- Open body of a four-wheeled trailer for a classroom robot; carries 150 g of bolts or blocks. Datum: middle of its underside, y rearward, z up.
- Four free-running wheels: axles at y ±32.5 and z 8.1, inner faces at x ±28.8. Each wheel has a bore 10.4 mm wide and 14 long, open to 12.4 mm behind that for something to catch in. Two opposite windows through the hub there, 3 mm wide and 2.2 along the axle, let in a thin tool from the wheel's outer side.
- The wheels snap on and must come off again.
- Front end: a hitch plate, 46.6 mm over its tongues, 5 thick and 10.5 high, drops in from above to z 16. Sprung barbs on its inner face need a notch on each side.
- Loaded weight 2.2 N; the pull at the hitch is under 1 N.
- Indoors, unheated parts only. 20 a year.

Nothing here gets warm and the loads are small, so PLA is enough. The tub is printed floor down in one piece with its axles: 81.2 x 57 x 32 mm, with a 2 mm floor, 2.5 mm sides and 3 mm ends. Its width leaves 0.3 mm to each wheel.

Separate axles would add pieces and fastenings. Instead each wheel runs on a solid 10 mm stub with 0.2 mm of play all round. One sprung finger, on the side facing the tub's middle, clicks into the wider space behind the bore. Its barb is square at the back, so it holds until a thin tool presses it in through a window in the wheel's hub. The underside, which bears the weight, stays solid. A flat 0.9 mm deep there takes the print's support and keeps its rough surface out of the running circle.

Corner posts 7 mm long hold the grooves and notches for the hitch plate. The rear end has the same slot. Left empty, it limits loose loads to 14 mm above the floor, about 54 ml, while 150 g of bolts need some 40.

CAD program (CadQuery, mm):

```python
"""Trailer tub."""

import cadquery as cq

SIDES = (1, -1)
LOCATE = 0.1
RUN = 0.2
LEAD_IN = 0.4
CATCH = 0.6  # how far a catch reaches over its mate
PITCH = 13
RUN_LINKS = 5  # the wheelbase, in pitches of the robot's track
WHEELBASE = RUN_LINKS * PITCH
MOTOR_W, MOTOR_H = 12, 10
FLOOR, SIDE_WALL, END_WALL = 2, 2.5, 3
AXLE_UP = FLOOR + LOCATE + MOTOR_W / 2
TUB_W, TUB_H, TUB_R = 57, 32, 2
TUB_L = WHEELBASE + 2 * (END_WALL + LOCATE + MOTOR_H / 2)
POST = 7  # corner posts, which carry the module grooves
SLOT_W = TUB_W - 2 * POST
SLOT_Z = 16
PLATE_T = 5
TONGUE, LIP = 2, 1.2
CLICK_Z, CLICK_H = 4.5, 2.4
STUB_D, STUB_NOSE = 10, 2
STUB_FLAT = 0.9  # off the underside: the print's support touches only this flat, inside the running circle
FINGER_ROOT, FINGER_T, FINGER_H, FINGER_GAP, FINGER_BARB = 2.5, 1.5, 5, 0.9, 0.8
WHEEL_GAP = 0.3
BORE_L = 14  # of an idler, up to the barb's seat


def stub():
    """An axle along +x from the wall. The weight bears on its underside; the finger on +y only keeps the wheel on."""
    r, neck = STUB_D / 2, WHEEL_GAP + BORE_L + RUN
    barb, core = r + RUN + FINGER_BARB, r - FINGER_T - FINGER_GAP
    axle = (
        cq.Workplane("XY")
        .polyline([(0, 0), (0, r + LEAD_IN), (LEAD_IN, r), (neck + STUB_NOSE - 2 * LEAD_IN, r), (neck + STUB_NOSE, r - 2 * LEAD_IN), (neck + STUB_NOSE, 0)])
        .close()
        .revolve(360, (0, 0, 0), (1, 0, 0))
    )
    catch = (  # the barb
        cq.Workplane("XY")
        .polyline([(neck, core), (neck, barb), (neck + LEAD_IN, barb), (neck + STUB_NOSE, r - LEAD_IN), (neck + STUB_NOSE, core)])
        .close()
        .extrude(FINGER_H / 2, both=True)
    )
    bore = (  # rounded to the bore that it passes
        cq.Workplane("YZ", origin=(neck, FINGER_BARB + RUN, 0))
        .circle(r - LOCATE)
        .extrude(STUB_NOSE)
    )
    slit = (  # the slit that frees the finger
        cq.Workplane("XY")
        .center(FINGER_ROOT + neck, core + FINGER_GAP / 2)
        .slot2D(2 * neck, FINGER_GAP)
        .extrude(STUB_D, both=True)
    )
    axle = axle.union(catch.intersect(bore)).cut(slit)
    for s in SIDES:
        beside = cq.Workplane("XY").box(2 * neck, r, r, centered=(False, False, True))
        axle = axle.cut(beside.translate((FINGER_ROOT + FINGER_GAP / 2, core + FINGER_GAP / 2, s * (FINGER_H + r) / 2)))
    below = cq.Workplane("XY", origin=(0, 0, STUB_FLAT - r)).rect(4 * neck, 4 * r).extrude(-r)
    return axle.cut(below)


def click(deeper=0.0, play=0.0):
    """The barb on a plate's leaf, ramped so that a module pulls out by hand; deeper and with play, it is the notch in the post."""
    tip = PLATE_T + LOCATE + CATCH + deeper
    return (
        cq.Workplane("YZ")
        .polyline([(PLATE_T, CLICK_Z - CLICK_H - play), (tip, CLICK_Z - 0.6 - play), (tip, CLICK_Z + play), (PLATE_T, CLICK_Z + play + tip - PLATE_T)])
        .close()
    )


def end_slot():
    """The room for a module plate: outer face on y = 0, sill on z = 0."""
    notch = click(LOCATE, LOCATE).extrude(SLOT_W / 2 + TONGUE, both=True)
    groove = (
        cq.Workplane("XY")
        .box(SLOT_W + 2 * TONGUE, PLATE_T + LOCATE - LIP, TUB_H, centered=(True, False, False))
        .translate((0, LIP, 0))
    )
    return (
        cq.Workplane("XY")
        .box(SLOT_W, PLATE_T, TUB_H, centered=(True, False, False))
        .union(groove)
        .union(notch)
    )


stubs = [(side, end) for side in SIDES for end in SIDES]
apart = WHEELBASE

slot, axles = end_slot(), {-1: stub()}
axles[1] = axles[-1].mirror("XZ")
shell = (
    cq.Workplane("XY")
    .box(TUB_W, TUB_L, TUB_H, centered=(True, True, False))
    .edges("|Z")
    .fillet(TUB_R)
    .faces("<Z")
    .edges()
    .chamfer(LEAD_IN)
)
for width, length in [(TUB_W - 2 * SIDE_WALL, TUB_L - 2 * POST), (SLOT_W, TUB_L - 2 * END_WALL)]:
    shell = shell.cut(cq.Workplane("XY", origin=(0, 0, FLOOR)).rect(width, length).extrude(TUB_H))
for end in SIDES:
    shell = shell.cut(slot.rotate((0, 0, 0), (0, 0, 1), 90 + 90 * end).translate((0, end * TUB_L / 2, SLOT_Z)))
for side, end in stubs:
    axle = axles[side * end].rotate((0, 0, 0), (0, 0, 1), 90 - 90 * side)
    shell = shell.union(axle.translate((side * TUB_W / 2, end * apart / 2, AXLE_UP)))

result = shell
```
